An inertial navigator, 76 mm across, 130 mm long and 1.3 kg, must stand on an inner flange of an underwater vehicle's hull and keep its alignment to a sonar in the same hull when other sections are removed. From the hull's axis, the flange reaches in to 54 mm radius and has four M5 threads at 62 mm radius on the diagonals, for the studs of pillars, and two 3.1 mm holes at 62 mm left and right; four 15 mm spring stacks stand on it at 68 mm radius, 33° either side of top and bottom. The navigator has M4 threads at ±20 mm both ways and 3 mm dowel holes 28 mm left and right, and whatever carries it must enter through a 73 mm radius opening, past an 8 mm cable already plugged in 45 mm above the axis; 60 are needed a year.

A flat plate is enough: the navigator's overhang loads it with 1.3 × 9.81 × 0.065 = 0.8 N m. I cut it by laser from 4 mm 6061-T6 and ream only the dowel holes.

Its 72 mm radius passes the opening. Two 3 mm pins locate the navigator on the plate, and two more locate the plate on the flange. These are 124 mm apart, so 0.1 mm of play in their holes allows less than 0.05° of rotation either way, or 0.09° from stop to stop. Screws and studs pass through clearance holes and only clamp.

Four 17 mm cut-outs, open at the rim, clear the spring stacks, so the plate can be removed without disturbing them. At the top, a 40 × 14 mm slot continues as a 20 mm notch to the edge, and the plate slides in past the cable while it stays plugged.

The part in CadQuery (millimetres):

```python
"""Navigator plate. Dowelled to the hull's flange and clamped there by the pillars: it stays aligned to the sonar in the same hull when other sections come off."""

import math
import cadquery as cq

CLEAR = {3: 3.4, 4: 4.5, 5: 5.5, 6: 6.6}
STAY_SPRING = (15, 8.2, 0.8, 5, 6, 4.8)  # disc springs: outside, bore, thickness, count, free and fitted length; a fitted stack presses with 750 N
INS_SCREW = 20
INS_DOWEL = 28
PLATE_T = 4
INS_PLATE_R = 72
TIE_R = 62
STAY_R, STAY_ROLLS = 68, (33, 147, 213, 327)  # places of the spring stacks: radius, and angles from the top
PLUG_Z = 45

SIDES = (-1, 1)


def polar(r, roll):
    """y and z at an angle from the top toward starboard."""
    return -r * math.sin(math.radians(roll)), r * math.cos(math.radians(roll))


def circle_of(r, first, count=4):
    return [polar(r, first + 360 * k / count) for k in range(count)]


def corners(x, y):
    return [(i * x, j * y) for i in SIDES for j in SIDES]


STAYS, PLATE_DOWELS = [polar(STAY_R, roll) for roll in STAY_ROLLS], [(side * TIE_R, 0) for side in SIDES]
INS_DOWELS = [(side * INS_DOWEL, 0) for side in SIDES]

plate = (
    cq.Workplane("YZ")
    .circle(INS_PLATE_R)
    .extrude(PLATE_T)
    .pushPoints(circle_of(TIE_R, 45))
    .circle(CLEAR[5] / 2)
    .cutBlind(PLATE_T)
    .pushPoints(STAYS)
    .circle(STAY_SPRING[0] / 2 + 1)
    .cutBlind(PLATE_T)
    .pushPoints(corners(INS_SCREW, INS_SCREW))
    .circle(CLEAR[4] / 2)
    .cutBlind(PLATE_T)
    .pushPoints([(0, PLUG_Z + 1)])
    .slot2D(40, 14)
    .cutBlind(PLATE_T)
    .pushPoints([(0, PLUG_Z + 1 + INS_PLATE_R / 2)])
    .rect(20, INS_PLATE_R)  # the plate goes in past the plugged feed cable
    .cutBlind(PLATE_T)
    .pushPoints(INS_DOWELS + PLATE_DOWELS)
    .circle(3 / 2)
    .cutBlind(PLATE_T)
)

result = plate
```
